Each drive rod of a walking robot pushes a carbon tube in and out with a ball screw. This piece joins the screw's nut to the tube.

- Ball nut: 16 mm body, with an M14 × 1 nose 7 mm long.
- Push tube: 18 mm outside, 15 mm inside, in line with the nut.
- Between them rides a guide bracket, a plate 8 mm thick with a 20.3 mm hole, which needs a face to be bonded against.
- The 8 mm screw passes right through. A stop head on its end, 9.4 mm across, must enter too, but is meant to stop the nut.
- Thrust is 2,000 N either way for two seconds; the screw's torque at that load is about 0.64 N m.
- Required each year: 12.

Nut, bracket and tube share one axis, so this is a lathe part with one step for each. I turn it from 7075-T6, which holds a fine thread well and is light on a moving rod.

The top is tapped M14 × 1, 7.5 mm deep for the 7 mm nose, with a short run-out behind. A 30 mm flange, 3 mm thick, gives the bracket its face. Below it a 20 mm step, 9 mm long, centres the 8 mm plate, and the push tube butts against its end.

The 14.8 mm spigot leaves 0.2 mm for epoxy and is 12 mm long. When the rod pushes, the shoulder takes the thrust. When it pulls, the glue does: 2,000 N over about 560 mm² is 3.6 MPa.

A 10 mm bore lets the stop head through to the nut and leaves 2.4 mm of spigot wall, loaded to 21 MPa.

The model, in build123d:

```python
"""Nut holder."""

from build123d import *

LEAD_IN = 0.5
GLUE = 0.2  # on diameter
HOLDER_OUTSIDE = [(30, 3), (20, 9), (15 - GLUE, 12)]
HOLDER_BORE = [(14, 7.5), (13, 2), (10, 14.5)]  # M14 x 1 for the nut's nose


def stepped(steps, top=0.0, inside=False):
    """Radius and height of each corner of turned steps (diameter, length), from the top down, with lead-in chamfers."""
    sign, points, z = -1 if inside else 1, [], top
    sizes = [sign * d for d, _ in steps]
    for k, (d, length) in enumerate(steps):
        above, below = (d > 0 and all(sizes[k] > other + 2.5 * LEAD_IN for other in others) for others in (sizes[:k], sizes[k + 1:]))
        r, edge = d / 2, d / 2 - sign * LEAD_IN
        points += [(edge, z), (r, z - LEAD_IN)] if above else [(r, z)]
        z = round(z - length, 3)
        points += [(r, z + LEAD_IN), (edge, z)] if below else [(r, z)]
    return points


def half_section(outside, bore=None, top=0.0):
    inner = stepped(bore or [(0, sum(length for _, length in outside))], top, inside=True)
    with BuildSketch(Plane.XZ) as section:
        Polygon(*inner, *stepped(outside, top)[::-1], align=None)
    return section.sketch


with BuildPart() as holder:
    revolve(half_section(HOLDER_OUTSIDE, HOLDER_BORE), Axis.Z)

result = holder.part
```
